Please design the upper half of a drone's motor pod; a cap closes it below. Datum: the arm tube's axis, under the motor's axis; x outward, z up.

The 40 mm tube ends at x −95. A lamp's 40 mm spigot fills x 32 to 44. Six M4 screws come up through the cap at x −138, −108 and 32, y ±26.5.

The motor sits at z 24 on four M4 screws, 38 by 18 mm apart. Under its centre an 18 mm washer and a screw head stand 5 mm down and turn. Its leads leave through a 12 mm hole at x −34. The speed controller lies at z 24 from x −146 to −54, held from below by M4 screws at x −132 and −112; its wires come down round x −68.

The motor lifts 256 N with 13 N m of torque. Spray and dust outside. 3,000 a year.

Motor, controller, tube and lamp all meet in this piece, and at 3,000 a year a die casting in A380 makes the whole shape at once. Only holes are drilled and tapped afterwards, and powder coating keeps fertiliser off.

It is a channel open below, 48 mm wide and 194 mm long, with 3.2 mm walls and a 4 mm deck. Three thin ribs cut to the 40 mm round bear on tube and lamp, so that the long inside needn't fit closely.

The motor hangs beyond the tube's end. The weak place is the wire window, 26 × 23 mm: at its inner edge the lift bends the channel with 256 × 0.081 = 21 N m, and about 700 mm³ of section keeps that near 30 MPa.

A 22 mm opening clears the turning washer. The six bosses for the cap stand outside the walls, clear of the tube. Walls are drafted 2° and ends 3° for the die.

The model, in CadQuery:

```python
"""Motor mount."""

import math
import cadquery as cq

CLEAR = {3: 3.4, 4: 4.5, 5: 5.5}
BOTH = (1, -1)
DRAFT = 2
TUBE_D = 40
MOUNT_XS, MOUNT_W, MOUNT_WALL, MOUNT_R, DECK_Z, CLAMP_GAP = (-150, 44), 48, 3.2, 10.5, 24, 1
SADDLE_XS = (-145, -100, 38)
POD_SCREW_XS = (-138, -108, 32)
POD_SCREW_Y = 26.5
POD_BOSS_D = 10
POD_BOSS_H = 8
ESC_SCREW_XS = (-132, -112)
ESC_WINDOW_X = -68
ESC_WINDOW = (26, 23)
BASE_SCREWS = (38, 18)
LEAD_HOLE_X = -34
LEAD_HOLE_D = 12


def corners(x, y):
    return [(a * x, b * y) for a in BOTH for b in BOTH]


def mirrored(x, y):
    return [(x, y), (x, -y)]


POD_SCREWS = [at for x in POD_SCREW_XS for at in mirrored(x, POD_SCREW_Y)]
MOTOR_SCREWS = corners(BASE_SCREWS[0] / 2, BASE_SCREWS[1] / 2)


def channel(half_width, top, radius):
    """A drafted channel with round shoulders, from a little under the tube's axis."""
    lean = math.tan(math.radians(DRAFT))
    return (
        cq.Workplane("YZ")
        .polyline([(-half_width - lean, -1), (half_width + lean, -1), (half_width - top * lean, top), (top * lean - half_width, top)])
        .close()
        .extrude(200, both=True)
        .edges("|X and >Z")
        .fillet(radius)
    )


def drafted_span(xs, draft=3):
    """All that lies between two drafted end faces, above the pod's split."""
    lean, z = 60 * math.tan(math.radians(draft)), CLAMP_GAP / 2
    return (
        cq.Workplane("XZ")
        .polyline([(xs[0], z), (xs[1], z), (xs[1] - lean, z + 60), (xs[0] + lean, z + 60)])
        .close()
        .extrude(60, both=True)
    )


room = channel(MOUNT_W / 2 - MOUNT_WALL, TUBE_D / 2, MOUNT_R - MOUNT_WALL)
for x in SADDLE_XS:
    room = room.cut(drafted_span((x - 1.2, x + 1.2), -2.5))

bosses = (
    cq.Workplane("XY")
    .pushPoints(POD_SCREWS)
    .circle(POD_BOSS_D / 2)
    .extrude(POD_BOSS_H + CLAMP_GAP / 2, taper=DRAFT)
)
tube = cq.Workplane("YZ").circle((TUBE_D - 0.02) / 2).extrude(200, both=True)

part = (
    channel(MOUNT_W / 2, DECK_Z, MOUNT_R)
    .union(bosses)
    .intersect(drafted_span(MOUNT_XS))
    .cut(room)
    .cut(tube)  # the saddles bear on tube and lamp
)

# drafted openings in the deck
deck = cq.Workplane("XY", origin=(0, 0, DECK_Z))
window = cq.Sketch().rect(*ESC_WINDOW).vertices().fillet(3)
part = part.copyWorkplane(deck).circle(11).cutBlind(-6, taper=5)
part = (
    part.copyWorkplane(deck)
    .pushPoints([(LEAD_HOLE_X, 0)])
    .circle(LEAD_HOLE_D / 2 + 2)
    .cutBlind(-6, taper=5)
)
part = (
    part.copyWorkplane(deck)
    .center(ESC_WINDOW_X, 0)
    .placeSketch(window)
    .cutBlind(-6, taper=5)
)

# pod screws, motor screws, and ESC screws sunk from inside
part = part.copyWorkplane(deck).pushPoints(POD_SCREWS).hole(4)
part = part.copyWorkplane(deck).pushPoints(MOTOR_SCREWS).hole(CLEAR[4])
ceiling = cq.Workplane(cq.Plane(origin=(0, 0, TUBE_D / 2), xDir=(1, 0, 0), normal=(0, 0, -1)))
part = (
    part.copyWorkplane(ceiling)
    .pushPoints([(x, 0) for x in ESC_SCREW_XS])
    .cskHole(CLEAR[4], 9.4, 90)
)

result = part
```
